Light from a robot's lamps must reach its sensors only by way of the floor. This part keeps them apart. Datum: the underside of the sensor board, below the middle of the wheel axle; x to the rear, y along the axle.

- Three colour and distance sensors at x = -2.7, y = -11.5, 0 and 11.5. Each is 2.36 mm wide and 1.35 mm high and lies along x, with its emitter toward -x and its photodiodes toward +x. They must not be touched.
- A lamp for each at x = 4.2.
- An infrared receiver at x = 10.8 and a sender at x = 16.1, both at y = 0.
- Below is a clear tray, 14.9 x 35.1 mm inside, with a tongue 10.5 mm wide to x = 20.8. Its sides lean in by 0.6 degrees on the way down. Its floor is curved both ways: 39.3 mm at y = 0, and 38.8 mm at both ends, from an axle that lies 31 mm above the board's underside.
- The part also holds the tray in place.
- Make 5,000 a year.

Eleven light paths have to stay separate, so this is one block with eleven wells from board to pane. It is moulded in black ABS, which is opaque at these wall thicknesses and also makes the clear tray look dark from outside.

Each colour sensor gets three wells in a row: emitter, photodiodes and lamp. The wall between the first two has to cross the sensor itself. It is notched there and bridges the sensor with 0.5 mm clear at the sides and beneath, so the part bears on the board and loads no component. That leaves about 3 mm² open round each sensor, and some of its emitter's light reaches its photodiodes there without the floor. The part cannot shut this gap without touching the sensor, so read each sensor with no floor below it, and take that reading off with the APDS-9960's proximity offset. Receiver and sender have a well each in the tongue.

Walls between the wells of one sensor are about 1.2 mm. The lower end follows the tray's curve, drawn 0.02 mm off it, which leaves light almost no gap and keeps the tray from being pushed in. Round the outside there is 0.1 mm of play. The wells narrow downward by 0.6 degrees, so the blades that form them pull out toward the board.

The part in CadQuery (millimetres):

```python
"""Sensor shroud. Black and opaque, from the board down to the pane: every lamp, emitter and receiver has a well of its own. z = 0 is the wheel axle; the board's underside lies at z = -31"""

import cadquery as cq

DRAFT = 0.6  # on every moulded wall
BARREL_R = 40
DRIVE_END, DRIVE_END_R = 43.5, 37
SENSOR_Z = -31
SENSOR_YS = (-11.5, 0, 11.5)
SENSOR_X = -2.7
LAMP_X = 4.2
SENDER_X = 16.1
SENSOR_W, SENSOR_H, SENSOR_PLAY = 2.36, 1.35, 0.5  # APDS-9960; it lies along x, its emitter toward the nose
SHROUD_WALL, SHROUD_PLAY, WELL_W = 1.1, 0.1, 9.8
WINDOW_W, WINDOW_REAR, WINDOW_PROUD = 13, 22, 0.4
WINDOW_BAR, WINDOW_BAR_W, PANE_T = 37.6, 17.4, 1.1


def drafted(at, length, width, corner, depth):
    """A rounded rectangle at the given point, drawn down by depth; its sides lean in on the way."""
    return (
        cq.Workplane("XY", origin=at)
        .sketch()
        .rect(length, width)
        .vertices()
        .fillet(corner)
        .finalize()
        .extrude(-depth, taper=DRAFT)
    )


def drive_barrel(inset):
    """The room inside the drive barrel, along y. inset: how far inside the skin; the room runs out past the ends."""
    reach = DRIVE_END + 1
    mid_r = BARREL_R - inset
    end_r = mid_r - (BARREL_R - DRIVE_END_R) * (reach / DRIVE_END) ** 2
    return (
        cq.Workplane("XY")
        .moveTo(0, -reach)
        .lineTo(end_r, -reach)
        .threePointArc((mid_r, 0), (end_r, reach))
        .lineTo(0, reach)
        .close()
        .revolve(360, (0, 0), (0, 1))
    )


def window_prism(grow):
    """The sensor window's outline: a bar across the belly and a tongue toward the rear."""
    bar = drafted((0, 0, -23), WINDOW_BAR_W + 2 * grow, WINDOW_BAR + 2 * grow, 2.5 + grow, 22)
    tongue = drafted(
        (WINDOW_REAR / 2 + 1, 0, -23), WINDOW_REAR - 2 + 2 * grow, WINDOW_W + 2 * grow, 2.5 + grow, 22
    )
    return bar.union(tongue)


half, edge = SHROUD_WALL / 2, PANE_T + SHROUD_PLAY + SHROUD_WALL
bar, tongue = WINDOW_BAR_W / 2 - edge, WINDOW_W / 2 - edge
lamp_wall, sender_wall = LAMP_X - 2.7, SENDER_X - 1.9
spans = [(-bar, SENSOR_X - half), (SENSOR_X + half, lamp_wall - half), (lamp_wall + half, bar)]
wells = [(x0, x1, y, WELL_W) for x0, x1 in spans for y in SENSOR_YS]
wells += [(bar + SHROUD_WALL, sender_wall - half, 0, 2 * tongue), (sender_wall + half, SENDER_X + 2.2, 0, 2 * tongue)]

board = cq.Workplane("XY", origin=(0, 0, SENSOR_Z)).box(100, 100, 20, centered=(True, True, False))
part = (
    window_prism(-PANE_T - SHROUD_PLAY)
    .intersect(drive_barrel(PANE_T - WINDOW_PROUD + 0.02))
    .cut(board)
)
for x0, x1, y, width in wells:
    part = part.cut(drafted(((x0 + x1) / 2, y, SENSOR_Z), x1 - x0 - 0.1, width - 0.2, 0.5, 10))

# this wall bridges each sensor, and never touches it
bridges = (
    cq.Workplane("XY", origin=(0, 0, SENSOR_Z))
    .pushPoints([(SENSOR_X, y) for y in SENSOR_YS])
    .rect(3 * SHROUD_WALL, SENSOR_W + 2 * SENSOR_PLAY)
    .extrude(-(SENSOR_H + SENSOR_PLAY))
)

result = part.cut(bridges)
```
